The piston drives a boat's steering ram and sees 62 bar on either face. Measure from its rear face, forward along the rod.

Barrel: 50 mm bore, anodised aluminium, which bare metal must not rub. Rod: M14 × 1.5 up to 18.5, a 15.96 mm pilot from 21 to 43 with a 13 × 2 mm O-ring at about 30, and a 19.96 mm shoulder at 43, its edge chamfered 0.3. A thin nut, 21 mm across flats, locks against the rear face.

At full stroke the front end stops on the end cap. There the rod-side oil port in the barrel's wall spans 32.5 to 42.5, and it must stay open. The rod's other guide is in that cap, so put yours as far from it as you can.

Push is 12.2 kN, pull 10.2 kN, in mineral oil. We build 600 rams a year.

The port position shapes the front. The full land ends at 33 mm, and a 40 mm nose carries on to 43 and meets the cap, so oil can still enter behind it.

The piston is turned from 6061-T6 in one chucking, which keeps lands, grooves, pilot bore and thread concentric. Its lands are 49.6 mm across, 0.2 clear of the bore all round. A guide ring takes the side load, in a 10 mm groove only 3 mm from the rear face. A second groove, 44 mm at the root and 7.6 wide, holds a 3.5 mm O-ring between two backup rings, so it seals both ways.

The 16 mm bore fits the rod's pilot and its O-ring; the M14 thread takes the rear 20 mm. The ring stands 17 mm across and enters turning, and a plain 0.6 mm chamfer at 45° is steep enough to cut it. So the bore's mouth is a cone at 20° to the axis, from 17.2 mm down to 16 over 1.65 mm, with a smooth edge; it opens no wider than that chamfer, so the shoulder keeps its contact. Push on the shoulder is 10.9 kN on 62 mm², or 176 MPa, below the alloy's yield. Two 5 mm holes take a pin spanner while the nut is locked.

CAD program (build123d, mm):

```python
"""Piston."""

from collections import namedtuple
from math import radians, tan
from build123d import *

Z = Vector(0, 0, 1)
Thread = namedtuple("Thread", "d pitch core")
M14F = Thread(14, 1.5, 12.5)
DRILL_POINT, SEAL_LEAD = 140, 20  # the cone that leads an O-ring into its bore, to the axis (ISO 3601-2)
Step = namedtuple("Step", "kind d depth pitch start", defaults=[0, 0])
Holes = namedtuple("Holes", "name mouths along steps")


def drilled(d, depth):
    return [Step("drill", d, depth)]


PISTON_L = 43
PISTON_D = 49.6
PISTON_NOSE_D = 40
PISTON_NOSE_L = 10
PISTON_THREAD_L = 20
PILOT_D = 16
PILOT_MOUTH = 17.2  # clears the rod's O-ring, 17 across; the cone's edge at the bore is polished smooth
SEAL_AT = 20
SEAL_W = 7.6
SEAL_ROOT = 44
GUIDE_AT, GUIDE_W, GUIDE_ROOT = 3, 10, 47  # at the rear, 30 from the rod bush at full stroke
PISTON_HOLES = [Holes("pin spanner", [(0, y, 0) for y in (-17, 17)], Z, drilled(5, 6))]


def half_section(*points):
    """The section to revolve about Z, from corners (diameter, z) or (diameter, z, chamfer)."""
    spots = [Vector(p[0] / 2, p[1]) for p in points]
    outline = []
    for k, (point, spot) in enumerate(zip(points, spots)):
        neighbours = (spots[k - 1], spots[(k + 1) % len(spots)])
        outline += [spot + (n - spot).normalized() * point[2] for n in neighbours] if len(point) > 2 else [spot]
    with BuildSketch(Plane.XZ) as section:
        with BuildLine():
            Polyline(outline, close=True)
        make_face()
    return section.sketch


def groove(d, root, start, width):
    """Corners of a groove in the diameter d, in rising z."""
    return [(d, start), (root, start), (root, start + width), (d, start + width)]


def hole_section(steps):
    """The half section of a stepped hole that runs along Z from z = 0."""
    with BuildSketch(Plane.XZ) as section:
        for kind, d, depth, _, start in steps:
            point = d / 2 / tan(radians(DRILL_POINT / 2)) if kind == "drill" else 0
            mouth, rim = start if kind == "groove" else -0.5, start if kind in ("sink", "lead") else depth
            throat = d / 2 - (depth - rim) * (tan(radians(SEAL_LEAD)) if kind == "lead" else 1)
            Polygon((0, mouth), (d / 2, mouth), (d / 2, rim), *[(throat, depth)] * (0.01 < throat < d / 2), (0, depth + point), align=None)
    return section.sketch


def cut_holes(table):
    for holes in table:
        section = hole_section(holes.steps)
        for mouth in holes.mouths:
            revolve(Plane(mouth, z_dir=holes.along) * section, Axis(mouth, holes.along), mode=Mode.SUBTRACT)


land_end = PISTON_L - PISTON_NOSE_L
lead_end = PISTON_L - (PILOT_MOUTH - PILOT_D) / 2 / tan(radians(SEAL_LEAD))
with BuildPart() as part:
    revolve(half_section(
        (M14F.d, 0, 0.3), (PISTON_D, 0, 1), *groove(PISTON_D, GUIDE_ROOT, GUIDE_AT, GUIDE_W), *groove(PISTON_D, SEAL_ROOT, SEAL_AT, SEAL_W),
        (PISTON_D, land_end, 1), (PISTON_NOSE_D, land_end), (PISTON_NOSE_D, PISTON_L, 0.5),
        (PILOT_MOUTH, PISTON_L), (PILOT_D, lead_end), (PILOT_D, PISTON_THREAD_L), (M14F.d, PISTON_THREAD_L)), Axis.Z)
    cut_holes(PISTON_HOLES)

result = part.part
```
